So that a drone's fuel cell does not freeze, some of its warm exhaust is led forward again through the gap between floor and belly, and this part makes that gap into a channel with a hand-set shutter. The inlet and outlet shafts are 98 mm wide and 92 mm apart; measured down from the floor's underside, the belly lies at 25 mm in the middle and about 13 mm at the shafts' sides. The shutter is a plate 95.8 mm wide and 55 long, with edges 5.7 mm wide and 1.6 thick and its underside at 12 mm. An upright wall 11.6 mm high on its rear end shuts the way above it, and a grip behind that wall reaches down to 22 mm. The shutter slides 33 mm aft into the outlet shaft, and two foam pads, 4 mm thick and squeezed to 3, must brake it from above. Between the shafts the floor has a window 72 mm wide and 60 long, which the fuel cell closes from above, on a ring of foam. A strap 20 mm wide and 1 mm thick crosses under the floor midway; 30 a year, air from -40 C to about +70 C, the exhaust on a day of +40 C with the shutter shut.

The floor, with the fuel cell over its window, and the belly already form the channel's top and bottom, so only its sides are missing. Two walls 0.8 mm thick run 91.6 mm, 0.2 mm short of each shaft, in line with the shafts' own sides, and their lower edges follow the belly.

At the rear a cross wall closes the channel from the belly up to the shutter's level, 12 mm under the floor. Warm air can then enter only above the shutter, where the shutter controls it. This wall also joins the two sides into one piece.

Ledges 6 mm wide and 55 mm long carry the shutter's edges. Above them, near the rear, two short ledges hold the foam pads. The gap from the shutter's edge to the upper ledge is 3 mm, which gives the pads their 1 mm of squeeze.

Both walls are notched 22 mm wide and 1.4 mm deep for the strap. Printed PA12 suits it: the walls are thin, the lower edge is curved, and the ledges need no separate strips to be bonded in line.

The model, in CadQuery:

```python
"""Return duct. Two walls between floor and belly, which lead warm air from the outlet shaft back to the inlet shaft; ledges carry the shutter (SLIDE) and its pads.
Y runs aft and Z up from the aircraft's origin; the floor's underside is at z = 36."""

import math
import cadquery as cq

POD_WALL = 0.25
NYLON_WALL = 0.8
GLUE = 0.1  # bond line
PLAY = 0.2  # gap to each shaft; twice this under the strap
NOSE = -797
TAIL_END = 2312
FUSELAGE = [(NOSE, 0, 80), (-740, 41, 84), (-670, 61, 90), (-550, 82, 101), (-350, 102, 114), (-100, 110, 121), (150, 108, 123), (400, 101, 130),
            (650, 84, 147), (900, 62, 169), (1200, 45, 186), (1550, 36, 195), (1900, 29, 202), (2150, 22, 209), (2260, 15, 212), (TAIL_END, 0, 213)]  # station, radius, centre height
FLOOR_Z = 36
STRAP_W = 20
STRAP_T = 1
PAD_T = 4
STACK = (136, 88, 88)
STACK_Y = -130
DUCT_L = 44
THROAT = (98, 40)
SLIDE_Z = 24
SLIDE_L = 55
SLIDE_RUNNER = (6, 1.6)
SLIDE_PAD_L, SLIDE_PAD_SQUEEZE = 18, 1


def spline(xs, ys):
    """The natural cubic curve through the points, as a function."""
    h = [b - a for a, b in zip(xs, xs[1:])]
    m = [0.0] * len(xs)
    for _ in range(60):
        for k in range(1, len(xs) - 1):
            bend = 6 * ((ys[k + 1] - ys[k]) / h[k] - (ys[k] - ys[k - 1]) / h[k - 1])
            m[k] = (bend - h[k - 1] * m[k - 1] - h[k] * m[k + 1]) / (2 * (h[k - 1] + h[k]))

    def value(x):
        k = min(max(sum(a <= x for a in xs) - 1, 0), len(h) - 1)
        t = (x - xs[k]) / h[k]
        return (1 - t) * ys[k] + t * ys[k + 1] - h[k] ** 2 / 6 * t * (1 - t) * ((2 - t) * m[k] + (1 + t) * m[k + 1])
    return value


def steps(a, b, count):
    return [a + (b - a) * k / count for k in range(count + 1)]


_square = spline([row[0] for row in FUSELAGE], [row[1] ** 2 for row in FUSELAGE])
centre = spline([row[0] for row in FUSELAGE], [row[2] for row in FUSELAGE])


def radius(y, inset=0):
    outer = lambda at: math.sqrt(max(_square(at), 0))
    return outer(y) - inset * math.hypot(1, outer(y + 0.5) - outer(y - 0.5))


def hoop(y, inset):
    return cq.Wire.makeCircle(radius(y, inset), cq.Vector(0, y, centre(y)), cq.Vector(0, 1, 0))


def fuselage_plug(y0, y1, inset):
    return cq.Workplane(obj=cq.Solid.makeLoft([hoop(y, inset) for y in steps(y0, y1, 2)]))


def block(x, y, z):
    """A box between two values on each axis."""
    size = [abs(b - a) for a, b in (x, y, z)]
    return cq.Workplane("XY", origin=(min(x), min(y), min(z))).box(*size, centered=False)


FAR = 200


def about(middle, size):
    return middle - size / 2, middle + size / 2


def wide(size):
    return about(0, size)


DUCTS_Y = [STACK_Y + way * (STACK[1] + DUCT_L) / 2 for way in (-1, 1)]
RETURN_Y, RETURN_X = (DUCTS_Y[0] + THROAT[1] / 2 + PLAY, DUCTS_Y[1] - THROAT[1] / 2 - PLAY), THROAT[0] / 2 - NYLON_WALL
RUNNER_X = (RETURN_X - SLIDE_RUNNER[0], RETURN_X)
SLIDE_PAD_Y, SLIDE_PAD_TOP = RETURN_Y[1] - 2 - SLIDE_PAD_L / 2, SLIDE_Z + SLIDE_RUNNER[1] + PAD_T - SLIDE_PAD_SQUEEZE

rear = RETURN_Y[1]
duct = (
    block(wide(THROAT[0]), (rear - NYLON_WALL, rear), (0, SLIDE_Z))
    .union(block((RETURN_X, RETURN_X + NYLON_WALL), RETURN_Y, (0, FLOOR_Z)))
    .union(block(RUNNER_X, (rear - SLIDE_L, rear), (SLIDE_Z - NYLON_WALL, SLIDE_Z)))
    .union(block(RUNNER_X, about(SLIDE_PAD_Y, SLIDE_PAD_L), (SLIDE_PAD_TOP, SLIDE_PAD_TOP + SLIDE_RUNNER[1])))
    .mirror("YZ", union=True)
    .cut(block(wide(FAR), about(STACK_Y, STRAP_W + 2), (FLOOR_Z - STRAP_T - 2 * PLAY, FLOOR_Z)))
    .intersect(fuselage_plug(RETURN_Y[0] - 1, rear + 1, POD_WALL + GLUE))
    .clean()
)

result = duct
```
